Please design the pillar that keeps the two hub plates of a cargo drone 84 mm apart, face to face. There are eight in each aircraft, so 400 a year.

The upper plate is 2.66 mm thick and the lower 3.04 mm, both with 9 mm holes on the pillar's axis. An M8 x 16 screw comes through the upper plate. From below comes either the same screw or an 8 mm threaded rod that carries the cargo floor and reaches 13 mm past the plate. Allow 1,000 N of pull on one rod, which is the whole cargo on one corner. The inner four also stop the upper plate from buckling. The fitter has to hold the pillar while tightening either end. It sits inside the hub, where some damp gets in.

Both ends take M8, and the fitter needs a grip, so hexagon bar does the job with almost no machining: saw it, face it to 84 mm, tap both ends.

I choose 13 mm across flats in 6061-T6. That leaves 2.5 mm of wall outside the M8 thread at the flats. The section there is 146 - 50 = 96 mm², so 1,000 N gives about 10 MPa.

The threads are 18 mm deep. Screw and rod enter about 13 mm, so neither bottoms before the plate is clamped. The two tapped holes leave solid bar between them. Anodising deals with the damp. Both ends are alike, so the pillar cannot go in upside down.

The model, in build123d:

```python
"""Hub spacer."""

from build123d import *

PITCH = {3: 0.5, 4: 0.7, 5: 0.8, 6: 1, 8: 1.25}
SOCKET_H = 84
INNER_Z = SOCKET_H / 2
SPACER_D = 13
SPACER_THREAD = 18
ROD_D = 8
DOWN = (Align.CENTER, Align.CENTER, Align.MAX)


def blind_thread(d, depth):
    """A tapped hole down from each location, with the tap drill's run-out."""
    Cylinder(d / 2, depth, align=DOWN, mode=Mode.SUBTRACT)
    Cylinder((d - PITCH[d]) / 2, depth + 2 * PITCH[d], align=DOWN, mode=Mode.SUBTRACT)


with BuildPart() as spacer:
    with BuildSketch():
        RegularPolygon(SPACER_D / 2, 6, major_radius=False)
    extrude(amount=INNER_Z, both=True)
    with Locations(Plane.XY.offset(INNER_Z), Plane.YX.offset(INNER_Z)):
        blind_thread(ROD_D, SPACER_THREAD)

result = spacer.part
```
